Inside a dispensing robot's housing, this upright holds the fixed ball carriage on which the arm's lift runs, and keeps the arm in line with the plate nest on the deck. From the middle of its foot on the base, the base offers two holes for M4 screws at 5 mm to each side and two 3.02 mm dowel holes at 11.5 mm; the deck, carried by other posts with its underside at 106 mm, has the same dowel holes; the carriage's face lies 6 mm to the rear, with M3 threads 3 mm deep at 7.5 mm to each side, 77 and 93 mm up; and a cable mount needs an M2.5 thread in front at 59 mm. The worst load is a lift stalled against its upper stops, 80 N on a 54 mm lever; other parts leave 16 mm to each side and 8 mm in front, and 300 are needed a year.

The stalled lift puts a couple of 80 x 54 = 4,320 N mm into the column. Held at its foot alone, it would prise about an edge 6 mm from the screws, which would pull with 720 N. Dowels into the deck turn that into a side force of 4,320/105.5 = 41 N at the top, and they also tie the arm's position to the nest.

A bar of 30 x 12 mm is enough. Counting only the 18 mm beside the two counterbores, the stress is 4,320 / (18 x 12²/6) = 10 MPa. Its height of 105.5 mm leaves 0.5 mm under the deck, so the deck sits on its posts and not on the column.

The carriage's screws go in from the front. Counterbores 4.5 mm deep hide their heads and leave 7.5 mm, so M3 x 10 screws enter the 3 mm threads by 2.5 mm. The bar is milled from aluminium, and its ends are tapped and reamed in a jig.

The part in CadQuery (millimetres):

```python
"""Column."""

import cadquery as cq

SIDES = (-1, 1)
PITCH = {1.6: 0.35, 2: 0.4, 2.5: 0.45, 3: 0.5, 4: 0.7, 5: 0.8, 10: 1}
CORE = {1.6: 1.25, 2: 1.6, 2.5: 2.05, 3: 2.5, 4: 3.3, 5: 4.2, 10: 9}
CLEAR = {1.6: 1.8, 2: 2.4, 2.5: 2.9, 3: 3.4, 4: 4.5, 5: 5.5}
REAM_END = 0.3  # a pin driven home seats on the end of the reaming, so far above its hole's floor
DOWEL_PRESS = (2.98, 4 + REAM_END)
FOOT_H, SLAB, WALL_H = 3, 8, 106
BASE_TOP = FOOT_H + SLAB
CARRIAGE_Z = 96
CARRIAGE_HOLES = [(sx * 7.5, CARRIAGE_Z + sz * 8) for sx in SIDES for sz in SIDES]
COLUMN_W, COLUMN_T, COLUMN_H, COLUMN_SCREWS = 30, 12, WALL_H - 0.5, (-5, 5)
COLUMN_DOWELS = [(side * 11.5, 0) for side in SIDES]  # into base and deck: they locate the arm to the nest
MOUNT_THREAD = (2.5, 5.2)
COLUMN_MOUNT_Z = 70


def tapped(d, depth):
    """Sizes for cboreHole: the thread, with its core drilled three pitches deeper."""
    return CORE[d], d, depth, depth + 3 * PITCH[d]


column = (
    cq.Workplane("XY")
    .box(COLUMN_W, COLUMN_T, COLUMN_H, centered=(True, True, False))
    .faces("<Y")
    .workplane(origin=(0, 0, 0))
    .pushPoints([(x, z - BASE_TOP) for x, z in CARRIAGE_HOLES])
    .cboreHole(CLEAR[3], 6, COLUMN_T - 7.5)
    .faces("<Z")
    .workplane(origin=(0, 0, 0))
    .pushPoints([(x, 0) for x in COLUMN_SCREWS])
    .cboreHole(*tapped(4, 10))
    .faces("<Z")
    .workplane(origin=(0, 0, 0))
    .pushPoints(COLUMN_DOWELS)
    .hole(*DOWEL_PRESS)
    .faces(">Z")
    .workplane(origin=(0, 0, 0))
    .pushPoints(COLUMN_DOWELS)
    .hole(*DOWEL_PRESS)
    .faces("<Y")
    .workplane(origin=(0, 0, 0))
    .pushPoints([(0, COLUMN_MOUNT_Z - BASE_TOP)])
    .cboreHole(*tapped(*MOUNT_THREAD))
)

result = column
```
